Bellows cover the guide rails on the front of a router's cross-beam, but they end short of the beam's underside. Chips would fly in through that gap. Close it.

Datum: the lower front edge of the beam, a welded steel tube. Its corners are rounded to 16 mm; the datum is where its front and underside would meet.
1. The bellows' front lies 82 mm ahead of the datum, and their lower edge 24 mm above it.
2. Moving parts pass over the space, also 24 mm above the datum at the lowest.
3. A rail bar on the beam's face starts 50 mm up.
4. End plates stand at the beam's two ends, 1,922 mm apart.
5. Nothing may hang below the beam, where the work passes.
6. Someone will lean a hand on it: 100 N at the front edge.

Quantity: 300 a year.

A shallow channel along the whole beam closes the gap from below and in front. It is 2 mm DC01, laser-cut, brushed while flat, bent twice, welded to the beam's face and powder-coated. The brushing rounds the edges to 0.3 mm, for the hand that leans on the lip; the model draws them square.

It is 1,920 mm long, which leaves 1 mm of play at each end plate. At the full 1,922 mm, any excess length would keep it from going in between them.

The floor lies flush with the beam's underside, so the work loses no height. It runs 82 mm forward, to the line of the bellows' front. There a lip rises 22 mm and leaves 2 mm below the bellows and the moving parts. A taller lip would soon touch them.

The rear wall is 34 mm high. Its upper 18 mm lie flat on the beam, above the tube's rounded corner, so the weld runs along its top edge. It still ends 16 mm below the rail bar.

A hand's 100 N at the lip bends the floor with about 8 N·m. If only 200 mm of the length shares it, the section is 200 × 2² / 6 = 133 mm³ and the stress 60 MPa. In fact the lip spreads the load further.

The model, in build123d:

```python
"""Bellows ledge."""

import math
from build123d import *

RIGHT, LEFT, BACK, FRONT, UP, DOWN = (Vector(v) for v in ((1, 0, 0), (-1, 0, 0), (0, 1, 0), (0, -1, 0), (0, 0, 1), (0, 0, -1)))
LEDGE_T = 2
BEAM_HALF = 961
BEAM_Y = 1448
END_TOP = 1281
BELLOWS = [(1366, 964), (1366, 1257), (1373, 1274), (1390, END_TOP), (1535, END_TOP), (1560, 1256)]  # crest of a pleat, y and z
LEDGE_H = 22
LEDGE_HALF = BEAM_HALF - 1  # play at each end plate


def outline(points):
    """A face in XY through corners (x, y) or (x, y, radius)."""
    spots = [Vector(p[0], p[1]) for p in points]
    corners = []
    for i, p in enumerate(points):
        if len(p) < 3:
            corners.append([spots[i]])
            continue
        a, b = ((spots[k % len(spots)] - spots[i]).normalized() for k in (i - 1, i + 1))
        half = math.radians(a.get_angle(b)) / 2
        corners.append([spots[i] + v * p[2] for v in (a / math.tan(half), (a + b).normalized() * (1 / math.sin(half) - 1), b / math.tan(half))])
    edges = []
    for corner, following in zip(corners, corners[1:] + corners[:1]):
        if len(corner) == 3:
            edges.append(Edge.make_three_point_arc(*corner))
        if (corner[-1] - following[0]).length > 1e-6:
            edges.append(Edge.make_line(corner[-1], following[0]))
    return Face(Wire(edges))


def across(x):
    """Sketch plane for y and z; it extrudes toward +x."""
    return Plane.YZ.offset(x)


def pad(plane, points, thick, mode=Mode.ADD):
    """Extrudes a sketched outline."""
    add(Solid.extrude(plane * outline(points), plane.z_dir * thick), mode=mode)


def shifted(points, by, closed=False):
    """The line through these corners, moved to its left."""
    spots, out = [Vector(p[0], p[1]) for p in points], []
    for i, spot in enumerate(spots):
        sides = [(spots[(k + 1) % len(spots)] - spots[k]).normalized() for k in (i - 1, i) if closed or 0 <= k < len(spots) - 1]
        a, b = UP.cross(sides[0]), UP.cross(sides[-1])
        out.append(tuple(spot + (a + b) * (by / (1 + a.dot(b))))[:2])
    return out


def folded(points, t):
    """Section of a bent sheet whose metal lies left of the line; a third number is a bend's inner radius."""
    near, far = [p[:2] for p in points], shifted(points, t)
    for i in range(1, len(points) - 1):
        a, b, c = (Vector(p[0], p[1]) for p in points[i - 1:i + 2])
        r, left = points[i][2] if len(points[i]) > 2 else t, (b - a).cross(c - b).Z > 0
        near[i], far[i] = (*near[i], r + t * left), (*far[i], r + t * (not left))
    return near + far[::-1]


deep = BEAM_Y - BELLOWS[0][0]
with BuildPart() as ledge:
    pad(across(-LEDGE_HALF), folded([(-deep, LEDGE_H), (-deep, 0), (0, 0), (0, LEDGE_H + 12)], LEDGE_T), 2 * LEDGE_HALF)

result = ledge.part
```
